The hood of our welding head overhangs at the rear. We need a panel that closes it from below, keeps fingers out and lets warm air through. Make 30 a year.

It lies between two uprights, inner faces 370 mm apart, and slopes down toward the front at 40°. Datum: the upper M4 thread in each upright. Distances run down the slope.

- Uprights: a second M4 thread at 75. Both lie 12 mm above the plane to be closed.
- Rear guard: laps under the panel from 66 to 90, held by three M4 screws from below, at 76, in the middle and 130 mm to each side. There is no reach for a spanner above.
- A cross plate starts 22 mm up the slope, 13 mm above the plane, and comes nearer beyond.
- A terminal box begins 28.6 mm up the slope.

It carries only itself and the guard. Panel and guard must be earthed through their screws.

A light cover with no real load suits folded sheet: 1.5 mm 5052, which bends without cracking, powder coated.

The panel is 118 mm long and 369.4 mm wide, 0.3 mm clear of each upright, so a coated part still slides in. Lips 20 mm high stand up along both sides and take the upright's screws. They stop 20 mm short of the upper edge, because there they would hit the cross plate.

The lip holes are 5 mm for M4 screws, since their places depend on the bends. Serrated washers under the heads bite through the coat and earth the panel.

Fifteen slots, 60 x 4 mm, give about 35 cm² of opening (15 × 237 mm²) and are too narrow for a finger. They end 5 mm before the guard's lap, so it covers none of them.

The guard's three screws go into self-clinching nuts pressed into the panel, which need no spanner. The cut edges are broken 0.3 mm, so that the coat covers them.

The model, in CadQuery:

```python
"""Rear panel, with its underside on z = 0.

The origin is the middle of the upper edge, 28 mm up the slope from the upper M4 threads.
y points up the slope, z up into the hood.
"""

import cadquery as cq

THIN = 1.5
SHEET_PLAY = 0.3  # a side, where folded and coated sheet goes over or between the uprights
SHEET_EDGE = 0.3  # brushed off the cut edges of hood, panel and guard
VENT = (60, 4)
SPAN = 396
UPRIGHT_T = 13
UPRIGHT_X = SPAN / 2
INNER_X = UPRIGHT_X - UPRIGHT_T
PANEL_L, PANEL_LIP, PANEL_BOLTS, PANEL_BOLT_H, PANEL_VENTS, PANEL_VENT_PITCH = 118, 20, (28, 103), 12, 15, 20
GUARD_BOLT_AT = 104
GUARD_PITCH = 130
WIDE = {3: 4, 4: 5}  # for screws whose places lie across bends and welds
CLINCH = {3: (4.2, 6.3, 1.5), 4: (5.4, 7.9, 2)}  # self-clinching nuts: shank, body, height

PANEL_X = INNER_X - SHEET_PLAY
GUARD_HOLES = [(k * GUARD_PITCH, -GUARD_BOLT_AT) for k in (-1, 0, 1)]


def trough(half_width, bottom, r):
    """A block as long as the panel, with its two lower long edges rounded."""
    return (
        cq.Workplane("XY", origin=(0, -PANEL_L / 2, bottom))
        .box(2 * half_width, PANEL_L, PANEL_LIP, centered=(True, True, False))
        .edges("|Y and <Z")
        .fillet(r)
    )


def is_cut_edge(edge):
    """Whether an edge runs along a cut, not through the thickness or along a bend."""
    c = edge.Center()
    at_bend = abs(c.x) > PANEL_X - 2 * THIN - 0.1 and c.z < 2 * THIN + 0.1
    along_bend = at_bend and edge.Length() > PANEL_L / 2
    return abs(edge.Length() - THIN) > 0.001 and not along_bend


brushed = True

panel = trough(PANEL_X, 0, 2 * THIN).cut(trough(PANEL_X - THIN, THIN, THIN))

# the lips stop short of the cross plate
panel = panel.cut(
    cq.Workplane("XY")
    .pushPoints([(-PANEL_X, 0), (PANEL_X, 0)])
    .rect(4 * THIN + 1, 40)
    .extrude(PANEL_LIP)
)

panel = panel.cut(
    cq.Workplane("XY", origin=(0, -PANEL_L / 2, 0))
    .rarray(PANEL_VENT_PITCH, 1, PANEL_VENTS, 1)
    .slot2D(*VENT, 90)
    .extrude(THIN)
)

if brushed:
    panel = panel.edges().filter(is_cut_edge).chamfer(SHEET_EDGE)

panel = panel.cut(
    cq.Workplane("YZ")
    .pushPoints([(-s, PANEL_BOLT_H) for s in PANEL_BOLTS])
    .circle(WIDE[4] / 2)
    .extrude(UPRIGHT_X, both=True)
)
panel = panel.cut(
    cq.Workplane("XY")
    .pushPoints(GUARD_HOLES)
    .circle(CLINCH[4][0] / 2)
    .extrude(THIN)
)

result = panel
```
